A small slider runs in a channel along the top of each finger cuff and goes in from the rear. We need a removable stop for that end, 750 a year.

Heights count from the top of the finger. The cuff's rear face is flat and 12 mm wide. The channel in it is 8.5 mm wide with its floor at 8.4 mm. The slider's underside runs at 8.55, and its floor is 0.8 mm thick. Above that floor a rod tilts far back over the cuff's end, so leave it as much room as you can. The face has a pilot hole for a 2.2 × 6.5 mm tapping screw at 6 mm, and below it a pocket 4.2 wide, 1.4 high and 1.2 deep, starting at 1.9 mm. If the finger snatches, the slider hits the stop with up to 15 N.

The stop should be as low as it can be and still catch the slider. I end it at 9.4 mm, which covers 0.85 mm of the slider's end, just the height of its floor, and leaves the space above to the rod.

It is a flat plate, 8.2 mm wide, 7.4 high and 1.5 thick, with a 2.4 mm hole for the screw. One screw alone would let it turn, so a tongue of 4 × 1.2 × 1 mm sits in the pocket below.

The slider pushes about 3 mm above the screw. At 15 N that bends the plate with 45 N mm across the hole, where 5.8 × 1.5 mm is left: 45 / 2.2 mm³ is about 20 MPa. Sintered PA12 bears some 48. The plate's foot rests on the cuff 4 mm under the screw, so the screw itself is pulled with about 26 N.

CAD program (CadQuery, mm):

```python
"""Keeper. Shuts the rear end of the channel, so that the slider can't leave it.

The origin is on the screw's axis, 6 above the top of the finger, in the face that lies on the cuff; y is up, z to the rear.
"""

import cadquery as cq

KEEPER_W, KEEPER_T, KEEPER_Z, KEEPER_FOOT, KEEPER_TOP = 8.2, 1.5, 6, 2, 9.4
KEEPER_TONGUE = (4, 1.2, 1)  # wide, high and long

wide, high, long = KEEPER_TONGUE
keeper = (
    cq.Workplane("XY")
    .center(0, (KEEPER_TOP + KEEPER_FOOT) / 2 - KEEPER_Z)
    .rect(KEEPER_W, KEEPER_TOP - KEEPER_FOOT)
    .extrude(KEEPER_T)
    .edges("|Z")
    .fillet(0.5)
)
keeper = keeper.cut(cq.Workplane("XY").circle(1.2).extrude(KEEPER_T))
tongue = (
    cq.Workplane("XY")
    .center(0, KEEPER_FOOT - KEEPER_Z + high / 2)
    .rect(wide, high)
    .extrude(-long)
)

result = keeper.union(tongue)
```
